This lid closes the underside of a dry motor box that runs in chlorinated water at 4 m depth (40 kPa outside); the box has a flat flange of 276 x 100 mm round a 244.5 x 71.5 mm opening with 8.2 mm corner radii, with 2.9 mm screw pilots, measured from the opening's centre, at x 0, ±50 and ±100, y ±45.5, and at x ±132, y ±24. Inside, it carries a circuit board on four holes 95 x 49 mm apart, centred at x -62 and 8 mm above the flange face. Below, it rests on four 9 mm posts at x ±131, y ±43, whose tops lie 4 mm under that face and take 4.2 mm screws through the flange, and it must locate the box on them although box and posts shrink differently; 30,000 are needed a year.

The lid has to seal, carry the board and place the box. I mould it in PP-GF30, which stands pool water and is stiff. The plate fills the 4 mm over the posts. Taken as a plain strip between the outer edges of its seal groove, 79 mm apart, it sees 0.75 x 0.04 x 79² / 4² = 11.7 MPa at depth. Five ribs, 3.5 mm high and 40 mm apart, make it half as stiff again, but they stand on the side that the water stretches. A 40 mm strip with its rib carries 0.04 x 40 x 79² / 8 = 1248 N mm; with 322 mm⁴, and the crest 5.3 mm from the neutral line, the crest sees 21 MPa. PP-GF30 breaks at some 70 MPa, so that holds.

A groove 3.4 wide and 2 deep takes a 2.62 mm O-ring with 24% squeeze. It runs inside all fourteen screws, so no screw hole needs sealing. A low spigot centres the lid in the opening. Four bosses lift the board by 8 mm.

Underneath, a collar fits round one post with 0.07 mm of clearance each side. Two cheeks beside the post at the far end stop the box from turning but leave its length free. The far screw holes are 1.6 mm longer for the same reason.

CAD program (CadQuery, mm):

```python
"""Box lid. x and y run from the centre of the box's opening; the box's flange face is at z = 42, and the box stands above it."""

import math
import cadquery as cq

DRAFT = 0.6
SIDES = (1, -1)
BOX_X = 121
BOX_Y = 34.5
BOX_WALL = 3.5
BOX_Z = 42
FLANGE_X, FLANGE_Y, LID_T = 138, 50, 4
LID_SCREWS = [(x, s * 45.5) for x in (-100, -50, 0, 50, 100) for s in SIDES] + [(s * 132, y) for y in (-24, 24) for s in SIDES]
BOX_FEET, FOOT_D, FOOT_SPIGOT = [(s * 131, t * 43) for s in SIDES for t in SIDES], 9, 2.5
FOOT_HOLE, FOOT_SLOT = 5, 1.6  # the holes at -x are that much longer, as box and posts shrink differently
BOARD_X = -62
BOARD_Z = BOX_Z + 8
BOARD_L = 104
BOARD_W = 58
BOARD_INSET = 4.5
BOARD_HOLES = [(s * (BOARD_L / 2 - BOARD_INSET), t * (BOARD_W / 2 - BOARD_INSET)) for s in SIDES for t in SIDES]


def rounded(length, width, r):
    """A rectangle with round corners."""
    return cq.Sketch().rect(length, width).vertices().fillet(r).reset()


def seal_line(grow):
    """Middle line of the lid's O-ring, under the box's wall."""
    wide = BOX_WALL / 2 + 1.4 + grow
    return rounded(2 * (BOX_X + wide), 2 * (BOX_Y + wide), 7 + wide)


lid = (
    cq.Workplane(origin=(0, 0, BOX_Z))
    .placeSketch(rounded(2 * FLANGE_X, 2 * FLANGE_Y, 7))
    .extrude(-LID_T, taper=DRAFT)
)

# Spigot that locates it in the box, ribs, and bosses of the board
spigot = (
    cq.Workplane(origin=(0, 0, BOX_Z - 1))
    .placeSketch(seal_line(-2))
    .extrude(5, taper=math.degrees(math.atan(0.5 / 5)))
)
spigot_inside = (
    cq.Workplane(origin=(0, 0, BOX_Z + 5))
    .placeSketch(seal_line(-4.2))
    .extrude(-7, taper=math.degrees(math.atan(0.2 / 7)))
)
ribs = (
    cq.Workplane(origin=(0, 0, BOX_Z - 1))
    .rarray(40, 1, 5, 1)
    .rect(2.2, 2 * (BOX_Y - 0.3))
    .extrude(4.5, taper=DRAFT)
)
bosses = (
    cq.Workplane(origin=(BOARD_X, 0, BOX_Z - 1))
    .pushPoints(BOARD_HOLES)
    .circle(6.4 / 2)
    .extrude(BOARD_Z - BOX_Z + 1, taper=DRAFT)
)
lid = lid.union(spigot.cut(spigot_inside)).union(ribs).union(bosses)

# A collar locates the box on one post at +x; two cheeks beside the post opposite, at -x, clock it, and leave its length free
bore, under, (x, y) = FOOT_D / 2 + 0.07, BOX_Z - LID_T, BOX_FEET[0]
collar = [(bore, 0.5), (bore, 0.5 - FOOT_SPIGOT), (bore + 0.5, -FOOT_SPIGOT), (bore + 1.9, -FOOT_SPIGOT), (bore + 2, 0.5)]
ring = (
    cq.Workplane("XZ", origin=(x, y, under))
    .polyline(collar)
    .close()
    .revolve(360, (0, 0, 0), (0, 1, 0))
)
cheek = cq.Workplane("YZ", origin=(-x - 2, y, under)).polyline(collar).close().extrude(6)
lid = lid.union(ring).union(cheek).union(cheek.mirror("XZ", (-x, y, under)))

groove = (
    cq.Workplane(origin=(0, 0, BOX_Z))
    .placeSketch(seal_line(1.7))
    .extrude(-2)
    .cut(cq.Workplane(origin=(0, 0, BOX_Z + 1)).placeSketch(seal_line(-1.7)).extrude(-4))
)
lid = lid.cut(groove)

# For the lid's screws, and those that hold the box on its four posts: round at +x, slotted at -x
through = cq.Workplane(origin=(0, 0, BOX_Z + 1))
depth = LID_T + 2
lid = (
    lid.cut(through.pushPoints(LID_SCREWS).circle(3.9 / 2).extrude(-depth))
    .cut(
        cq.Workplane(origin=(0, 0, BOX_Z + 1))
        .pushPoints([p for p in BOX_FEET if p[0] > 0])
        .circle(FOOT_HOLE / 2)
        .extrude(-depth)
    )
    .cut(
        cq.Workplane(origin=(0, 0, BOX_Z + 1))
        .pushPoints([p for p in BOX_FEET if p[0] < 0])
        .slot2D(FOOT_HOLE + FOOT_SLOT, FOOT_HOLE)
        .extrude(-depth)
    )
)

board_bores = (
    cq.Workplane(origin=(BOARD_X, 0, BOARD_Z))
    .pushPoints(BOARD_HOLES)
    .circle(2.3 / 2)
    .extrude(-(BOARD_Z - BOX_Z + 1.2), taper=DRAFT)
)
lid = lid.cut(board_bores)

result = lid
```
